A steel box-section post, 40 × 25 mm with 2 mm walls, carries a wire spool on a welding robot. Two M6 cap screws inside the post pull its rear wall against a cast lug. This part keeps their heads from denting the thin wall.

- It lies inside the tube on the rear wall. The space is 36 mm wide and 21 mm deep, with 2 mm corner radii.
- Screw centres, from the tube's lower end and its centreline: 14 mm up and 4 mm to one side; 48 mm up and 6 mm to the other.
- The heads are 10 mm across and 6 mm high. They go in through holes in the front wall.
- The spool weighs up to 200 N and hangs 111 mm in front of the rear wall.
- It must stay in place when the screws are out.
- Needed: 1,000 a year.

The spool's moment is 200 × 0.111 = 22 N m. If the post tips about its lower end, the upper screw takes most of it: 22,200 × 48 / (48² + 14²) ≈ 430 N, besides its preload. A 2 mm wall should not carry that under a screw head alone.

I use a 6 mm plate of S235, which welds to the post. It is laser-cut, 31 × 62 mm with 2 mm corners. The width leaves 2.5 mm on each side in the tube, clear of its corner radii. The thickness leaves 15 mm in front for the 6 mm heads.

The lower edge lies flush with the tube's open end, where a weld can reach it. At least 6 mm of steel remains beside each hole. The holes are 7 mm, wider than usual for M6, so a plate welded slightly out of place still lets both screws through.

The part in CadQuery (millimetres):

```python
"""Post plate."""

import cadquery as cq

CLEAR = {3: 3.4, 4: 4.5, 5: 5.5, 6: 6.6, 8: 9, 10: 11}

POST_HOLES, POST_PLATE = [(-4, 14), (6, 48)], (31, 62, 6)  # the plate spreads the screws' load inside the tube

width, length, t = POST_PLATE
result = (
    cq.Workplane("XY")
    .box(width, length, t, centered=(True, False, False))
    .edges("|Z")
    .fillet(2)
    .cut(cq.Workplane("XY").pushPoints(POST_HOLES).circle((CLEAR[6] + 0.4) / 2).extrude(t))
)
```
